When hair scissors close, something has to end the stroke quietly at the right place, just after the tips have crossed. This small stop sits on the finger ring and meets the thumb ring. Datum: its seat on the finger ring, z pointing to the thumb ring.

- Seat: a flat 4.8 mm long on a ring 5 mm thick.
- Hole in the seat: 2 mm across. A soft lining crosses its far end at a slant, 3.4 mm deep on the hole's axis and 3.0 mm at the shallow side.
- The thumb ring's flat must come to rest at z = 3.3.
- Load: 107 N when the rings are squeezed hard. The stop may give 0.1 mm at most, or the sharp edges come near the open.
- It is struck at every cut, in damp surroundings.
- 6,000 a year.

Steel on steel would click at every cut, and rubber would give too much under 107 N. Nylon PA6 lies between them, and moulding suits so small a shape.

The head is 4.6 mm across, nearly the full length of its seat, and 3.3 mm high, which sets the closed position. Its end is rounded by 0.6 mm, so the flat that takes the blow is about 3.3 mm across: 107 N / 8.5 mm² = 13 MPa. With damp nylon at about 1,000 MPa stiffness, it shortens by 107 × 3.3 / (1,000 × 14) = 0.025 mm, well inside the limit.

A plain stem, 1.95 mm across and 3 mm long, locates it and leaves a thin gap for glue. The load presses the shoulder onto its seat, so the stem carries almost none of it. The head tapers by 1° to leave the mould, and the stem's end is chamfered to find the hole.

The part in CadQuery (millimetres):

```python
"""Bumper."""

import cadquery as cq

LEAD_IN = 0.25  # chamfer on the stem's end
BUMPER_D, BUMPER_H, BUMPER_EDGE = 4.6, 3.3, 0.6  # nylon: it gives 0.025 under 107 N, so that the edges stay covered
STEM_HOLE, STEM_PLAY, STEM_L = 2, 0.05, 3

bumper = (
    cq.Workplane("XY")
    .circle(BUMPER_D / 2)
    .extrude(BUMPER_H, taper=1)
    .faces(">Z")
    .edges()
    .fillet(BUMPER_EDGE)
)
stem = (
    cq.Workplane("XY")
    .circle((STEM_HOLE - STEM_PLAY) / 2)
    .extrude(-STEM_L)
    .faces("<Z")
    .edges()
    .chamfer(LEAD_IN)
)

result = bumper.union(stem)
```
